- Smoke passes beneath a stove's oven on its way to the chimney. This part makes it take the long way, so that the oven's floor is heated evenly.
- Datum: the stove's floor, at the front left corner of an upright smoke riser.
- The oven's underside is 133.5 mm above the floor.
- Smoke arrives in front of the datum and leaves through a port in the riser's left side, 170 x 100 mm, which begins 21 mm behind the datum.
- The passage ends at a wall 354 mm to the left of the riser.
- Sweeping hatches in the floor end 60 mm in front of the datum and begin again 40 mm behind it.
- Flue gas, soot and brushes.
- 2,000 a year.

A plain upright wall from the riser's corner towards the left is enough: smoke must run along its front, round the free end and back to the port. The one real choice is its length. At 208.5 mm it leaves 145.5 mm at the end, and 145.5 x 133.5 is about 19,000 mm². That is a little more than the port's 17,000 mm², so the turn does not throttle the draught, yet the smoke covers well over half of the passage's width.

I bend it as a channel from 1.5 mm DC01 and paint it for heat. The 18 mm bottom flange takes spot welds to the floor. The top flange lies under the oven and makes a longer path for leakage than a bare edge would. Both flanges point to the rear and end before the hatch there, so a brush gets in on either side.

The model, in OpenSCAD:

```openscad
// Baffle.
//
// The origin is the lower front corner of the free left end, 208.5 mm to the left
// of the brief's datum and 1.5 mm behind it; x runs right, y to the rear, z up.

$fn = 96;

BASE_Z = 225;
SKIN = 1;
INNER = 1.5;
FLOOR_T = 2;
LAP = 18;
FLOOR_Z = BASE_Z + FLOOR_T;
OVEN_X = 69;
OVEN_Z = 469;
OVEN_W = 295;
OVEN_H = 215;
RISER_PLAY = 1;
BAFFLE_X = 10;
OVEN_SIDE = OVEN_W / 2 + SKIN;
RISER_X = OVEN_X + OVEN_SIDE + RISER_PLAY;

high = OVEN_Z - OVEN_H / 2 - SKIN - FLOOR_Z;
width = RISER_X - BAFFLE_X;
eps = 0.01;

// Rectangle with its two front corners rounded; x is depth, y is height.
module front_rounded(depth, height, r) {
    hull() {
        for (z = [r, height - r])
            translate([r, z])
                circle(r = r);
        translate([r, 0])
            square([depth - r, height]);
    }
}

module hollow() {
    translate([INNER, INNER])
        front_rounded(LAP - INNER + eps, high - 2 * INNER, INNER);
}

module baffle() {
    rotate([90, 0, 90])
        linear_extrude(height = width)
            difference() {
                front_rounded(LAP, high, 2 * INNER);
                hollow();
            }
}

baffle();
```
